A serving robot's lidar looks out through a slot that runs round the front of its base. Anyone looking in would see wiring. Design the dark lining that closes the view without getting in the lidar's way.

Datum: floor level, midway between the drive wheels; y rearward. The lidar is a 46 mm cylinder at (0,−212) and rises through the lining to z 183. The slot spans z 158 to 178 at the sides and z 157.3 to 178.6 at the front, and ends at y −176 on both sides. The shell's inner face at that height lies 236 mm out at the sides and 246 mm at the front, with round corners, and leans in 3° upward. A steel deck has its underside at z 186, with 3.9 mm holes at (±55,−162) and (±150,−162). Two floor sensors at (±100,−223,181) look forward and down. No load; wiped occasionally. 4,000 a year.

The lining is a step in section: a floor under the slot, a wall behind it, and a flange under the deck. Moulded in black PC-ABS, 2.5 mm thick, it comes out in one piece with its screw posts.

The floor lies at z 157.7. That is 0.3 mm below the slot's lower edge at the ends and 0.4 mm above it at the front, where a sliver of the floor's edge shows. A level scan through the slot's middle, at z 168, still passes 10 mm above it. The wall stands at y −175, 1 mm behind the slot's ends, and leaves the lidar its full sideways view. It leans back 1.5 mm over its height, about 3°, to release from the mould.

A 50 mm hole leaves 2 mm round the lidar. The outer edge follows the shell with 0.4 mm of clearance, too little to see through.

Four posts, 14 mm long, hang from the flange at the deck's holes and take 3.5 mm tapping screws from above. The flange is out of sight, so the gate goes there.

CAD program (FreeCAD, mm):

```python
"""Slot liner."""

import FreeCAD as App
import Part
from FreeCAD import Vector
from math import radians, sin, sqrt, tan

SIDES = (1, -1)  # the robot's left is +x; the screen faces -y
WALL, COVER_WALL, SEAM, DRAFT = 3, 2.5, 0.3, 1
SLOT_Z = 158
DECK_Z = 250
HALF_WIDTH, HALF_LENGTH, BOW_R, CORNER_R = 235, 245, 900, 100  # at DECK_Z, the top of the base; the steel deck's underside is at PLATE_Z
WALL_LEAN = 3
SLOT_END_Y = -176
SHELL_WALL = 3.6
LINER_SCREWS = [(x, SLOT_END_Y + 14) for x in (-150, -55, 55, 150)]
LINER_BOSS_H = 14
PLATE_Z = 186
LIDAR_Y = -212
LIDAR_D = 46


def outline(corners, x=0):
    """A closed outline, seen from the side at x, through corners (y, z) or (y, z, radius)."""
    points = [Vector(x, c[0], c[1]) for c in corners]
    ends = []
    for k, corner in enumerate(corners):
        here, radius = points[k], corner[2] if len(corner) > 2 else 0
        back = (points[k - 1] - here).normalize()
        on = (points[(k + 1) % len(points)] - here).normalize()
        half = back.getAngle(on) / 2
        reach = radius / tan(half) if radius else 0
        crown = here + (back + on).normalize() * (radius / sin(half) - radius) if radius else None
        ends.append((here + back * reach, crown, here + on * reach))
    edges = []
    for (start, crown, end), following in zip(ends, ends[1:] + ends[:1]):
        if crown is not None:
            edges.append(Part.Arc(start, crown, end).toShape())
        if (following[0] - end).Length > 1e-6:
            edges.append(Part.LineSegment(end, following[0]).toShape())
    return Part.Face(Part.Wire(edges))


def pegs(places, radius, height, draft=DRAFT, way=Vector(0, 0, 1)):
    """Drafted bosses: each has its tip at the place and widens along way."""
    return [Part.makeCone(radius, radius + height * tan(radians(draft)), height, place, way) for place in places]


def plan(z, inset=0.0):
    """The base seen from above at height z: straight sides, bowed ends, round corners."""
    grow = (DECK_Z - z) * tan(radians(WALL_LEAN)) - inset
    corner_x, bow_y = HALF_WIDTH - CORNER_R, HALF_LENGTH - BOW_R
    centre = Vector(corner_x, bow_y + sqrt((BOW_R - CORNER_R) ** 2 - corner_x**2), 0)
    toward = (centre - Vector(0, bow_y, 0)).normalize()
    between = (Vector(1, 0, 0) + toward).normalize()
    side, crown, joint = [centre + way * (CORNER_R + grow) for way in (Vector(1, 0, 0), between, toward)]
    edges = []
    for s in SIDES:
        def spot(v, i, j):
            return Vector(s * i * v.x, s * j * v.y, z)

        edges += [Part.LineSegment(spot(side, 1, -1), spot(side, 1, 1)).toShape(),
                  Part.Arc(spot(side, 1, 1), spot(crown, 1, 1), spot(joint, 1, 1)).toShape(),
                  Part.Arc(spot(joint, 1, 1), Vector(0, s * (HALF_LENGTH + grow), z), spot(joint, -1, 1)).toShape(),
                  Part.Arc(spot(joint, -1, 1), spot(crown, -1, 1), spot(side, -1, 1)).toShape()]
    return Part.Wire(edges)


def hull(bottom, top, inset=0.0):
    """The leaning wall of the base between two heights, as a solid."""
    return Part.makeLoft([plan(bottom, inset), plan(top, inset)], True, True)


def slot_section(less=0.0):
    """The lidar slot's floor and back wall, seen from the side, with all that lies under and behind them."""
    wall_y, floor_z, top_z = SLOT_END_Y + 1 + less, SLOT_Z - SEAM - less, PLATE_Z - less
    back_y = SLOT_END_Y + 24
    return outline([(-300, floor_z), (wall_y, floor_z, 1.5 + less), (wall_y + 1.5, top_z, 4 - less),
                    (back_y, top_z), (back_y, 100), (-300, 100)], x=-300)


liner = slot_section().extrude(Vector(600, 0, 0))
liner = liner.cut(slot_section(COVER_WALL).extrude(Vector(600, 0, 0)))
liner = liner.common(hull(SLOT_Z - 10, PLATE_Z + 5, SHELL_WALL + 0.4))
liner = liner.cut(Part.makeCylinder((LIDAR_D + 4) / 2, WALL, Vector(0, LIDAR_Y, SLOT_Z - WALL)))
bosses = [Vector(x, y, PLATE_Z - LINER_BOSS_H) for x, y in LINER_SCREWS]
liner = liner.multiFuse(pegs(bosses, 3.4, LINER_BOSS_H - 1)).removeSplitter()
screws = [Vector(x, y, PLATE_Z) for x, y in LINER_SCREWS]
for hole in pegs(screws, 1.3, LINER_BOSS_H, 0.6, Vector(0, 0, -1)):
    liner = liner.cut(hole)

result = liner
Part.show(result)
```
